The battery of an indoor robot is changed from below, through an opening in the chassis plate. This part closes the opening and carries the pack. The datum is the middle of the opening, on the plate's underside.

- Pack: 190 × 140 × 100 mm, 4.2 kg, its bottom level with the plate's underside. A padded strap holds it from above.
- Opening: 199 × 144 mm in a 3 mm plate.
- M5 nuts in the plate at (±48, ±86).
- The strap's M3 screws stick out 1 mm below the plate at (±22, ±86).
- The pack must not slide along its length.
- Nothing may hang more than 10 mm below the plate.
- Shocks of three times the pack's weight; 300 a year.

A shallow sheet tray suits this: laser cut from 1.5 mm DC01, bent on the brake, tumbled because hands hold it, and zinc plated.

Its floor is 186 mm across, so it reaches past the opening to the nuts. Two end flanges stand 22 mm high inside the opening. They leave 1.75 mm to the pack and 1.25 mm to the opening's edge, so they stop the pack lengthwise and guide the tray in. They are 130 mm wide, clear of the opening's corners.

Four 5.5 mm holes take the M5 screws. Four more of the same size let the strap's screw ends through, so the floor lies flat on the plate.

At three times its weight the pack presses with 125 N. Over the 172 mm between the screw rows that gives 125 × 172/8 = 2.7 N m, or about 38 MPa in the floor.

The part in FreeCAD (millimetres):

```python
"""Battery tray. z = 0 is the underside of its floor, 1.5 below the plate's underside."""

import FreeCAD as App
import Part
from FreeCAD import Vector

SIDES = (-1, 1)
FOUR = [(a, b) for a in SIDES for b in SIDES]
CLEAR = {3: 3.4, 4: 4.5, 5: 5.5, 6: 6.6}
BATTERY = (190, 140, 100)
TRAY_T = 1.5
STRAP_Y = 86
STRAP_SCREWS, TRAY_SCREWS = [[(a * x, b * STRAP_Y) for a, b in FOUR] for x in (22, 48)]


def rounded_block(half_width, length, bottom, top, radius):
    """A block along y, centred on x and y, with its two long bottom edges rounded."""
    block = Part.makeBox(2 * half_width, length, top - bottom, Vector(-half_width, -length / 2, bottom))
    edges = [
        e for e in block.Edges
        if abs(e.CenterOfMass.z - bottom) < 1e-4 and abs(abs(e.CenterOfMass.x) - half_width) < 1e-4
    ]
    return block.makeFillet(radius, edges)


x, t = BATTERY[0] / 2 + 2.5, TRAY_T
length = BATTERY[1] - 10

# Bent sheet: inner bend radius t, outer 2 * t
outside = rounded_block(x + t / 2, length, 0, 22, 2 * t)
inside = rounded_block(x - t / 2, length, t, 22, t)
tray = outside.cut(inside)

# Floor, running out under the straps
width, depth = 2 * x - 3 * t, 2 * STRAP_Y + 14
floor = Part.makeBox(width, depth, t, Vector(-width / 2, -depth / 2, 0))
tray = tray.fuse(floor).removeSplitter()

# Screw holes
holes = [
    Part.makeCylinder(CLEAR[5] / 2, t + 2, Vector(a, b, -1))
    for a, b in STRAP_SCREWS + TRAY_SCREWS
]
result = tray.cut(holes)
Part.show(result)
```
